Two free-running wheels sit just inside the side walls of a snake robot's section and share this axle. Distances are in mm from the section's middle, the same on both sides.

- Walls: from 25.5 to 27, each with a 4.2 hole. They are bent sheet, and may stand up to 3.4 further apart in all, from bending errors and a drop together. The axle must not leave either hole.
- Wheels: 4.1 bore, 5.5 long, acetal, next to the walls. Each needs about 0.4 of end play.
- Wheels and axle must come out with hand tools.
- Load: 200 N on each wheel at 22.3 from the middle, when the robot is dropped flat.
- Wheels turn at about 4 rev/s, dry, without grease.
- Make 80 a year.

The clips go inside the wheels, not outside the walls. The axle then floats as the walls spread, and still can't slide out.

It is 60 mm long, 3 mm proud of each wall. With the axle pushed fully to one side, the other end has 30 - 25.5 - 0.4 - 0.3 = 3.8 mm before it leaves its hole, more than the 3.4 mm asked.

The grooves for E-clips are 3.2 mm in diameter, with their outer faces 19.6 mm from the middle. They are the weakest section. In a drop each wall may stand 1.7 mm further out, which lengthens the lever from 3.95 to 5.65 mm: 200 × 5.65 / 3.22 = 351 MPa. 6061, at about 275 MPa, would bend, so I use 7075, which yields near 500 MPa.

Ground 4 mm bar needs no turning along its length. It is sawn, then each end is faced, chamfered and grooved with the same lathe program. Anodising gives the wheels a hard surface to run on.

CAD program (OpenSCAD, mm):

```openscad
// Axle.

$fn = 96;

SHEET = 1.5;  // thickness of the walls
HALF = 27;  // from the middle to the outside of the walls
INSIDE = HALF - SHEET;
AXLE_D = 4;
AXLE_CHAMFER = 0.3;
AXLE_LENGTH = 2 * HALF + 6;  // its ends stay in the walls when these stand open or spring apart
WHEEL_WIDTH = 5;
HUB_HEIGHT = 0.5;
WHEEL_PLAY = 0.2;
WHEEL_IN = INSIDE - WHEEL_PLAY - HUB_HEIGHT - WHEEL_WIDTH;
CLIP_AT = WHEEL_IN - WHEEL_PLAY;
CLIP_GROOVE = 3.2;
GROOVE_WIDTH = 0.65;
eps = 0.01;

module chamfered_rod() {
    hull() {
        cylinder(d = AXLE_D, h = AXLE_LENGTH - 2 * AXLE_CHAMFER, center = true);
        cylinder(d = AXLE_D - 2 * AXLE_CHAMFER, h = AXLE_LENGTH, center = true);
    }
}

module groove() {
    difference() {
        cylinder(r = AXLE_D, h = GROOVE_WIDTH, center = true);
        cylinder(d = CLIP_GROOVE, h = GROOVE_WIDTH + 2 * eps, center = true);
    }
}

difference() {
    chamfered_rod();
    for (side = [-1, 1])  // groove for a DIN 6799 clip, inside the wheel
        translate([0, 0, side * (CLIP_AT - GROOVE_WIDTH / 2)])
            groove();
}
```
